When a slide's air cylinder pulls, the rod draws its end plate back through this part, which must leave the rod free by 0.5 mm sideways and 0.2 mm endways. The 8 mm plate has a 7 mm hole through a web 3 mm thick at its back, opened to 10 mm from there to the front; behind the web, a 9 mm collar on the rod's end is the part's seat. An M3 cap screw with a head 5.5 mm across and 3 mm high clamps it to collar and rod, and nothing may stand out of the plate's front. The worst load is a 300 N knock, and 6,000 are made a year.

The bush is a sleeve with a head. The sleeve is clamped hard against the collar, and the web floats between collar and head. Its length sets the play: 3.2 mm against a 3 mm web. Sleeve and shoulder are therefore turned in one chucking.

The sleeve is 6 mm across in the 7 mm hole, and the head 9 mm in the 10 mm recess, so both allow the same 0.5 mm. The head bears on the web over π/4 × (9² - 7²) = 25 mm², and the 300 N knock gives 12 MPa.

The screw's head sinks into a recess 6 mm across and 3.1 mm deep, with 1.6 mm of the bush's head left under it. The bush is 7.9 mm long overall and stays just inside the plate's front.

303 stainless turns well and doesn't rust where the plating of a steel part would rub off.

CAD program (CadQuery, mm):

```python
"""Floating bush."""

import cadquery as cq

CLEAR = {2: 2.2, 3: 3.4, 4: 4.5}
CBORE = {3: 6, 4: 7.4}
MOUTH = 0.3  # chamfer at the mouth of a hole
FLOAT_WEB = 3
FLOAT_PLAY = 0.2
BUSH_D, BUSH_SLEEVE_D, BUSH_HEAD, BUSH_SINK = 9, 6, 4.7, 3.1

BUSH_L = FLOAT_WEB + FLOAT_PLAY + BUSH_HEAD

sleeve, r, shoulder = BUSH_SLEEVE_D / 2, BUSH_D / 2, FLOAT_WEB + FLOAT_PLAY
bush = (
    cq.Workplane("XZ")
    .polyline([(0, 0), (sleeve - MOUTH, 0), (sleeve, MOUTH), (sleeve, shoulder), (r, shoulder), (r, BUSH_L - MOUTH), (r - MOUTH, BUSH_L), (0, BUSH_L)])
    .close()
    .revolve(360, (0, 0), (0, 1))
    .faces(">Z")
    .workplane(origin=(0, 0, BUSH_L))
    .cboreHole(CLEAR[3], CBORE[3], BUSH_SINK)
)

result = bush
```
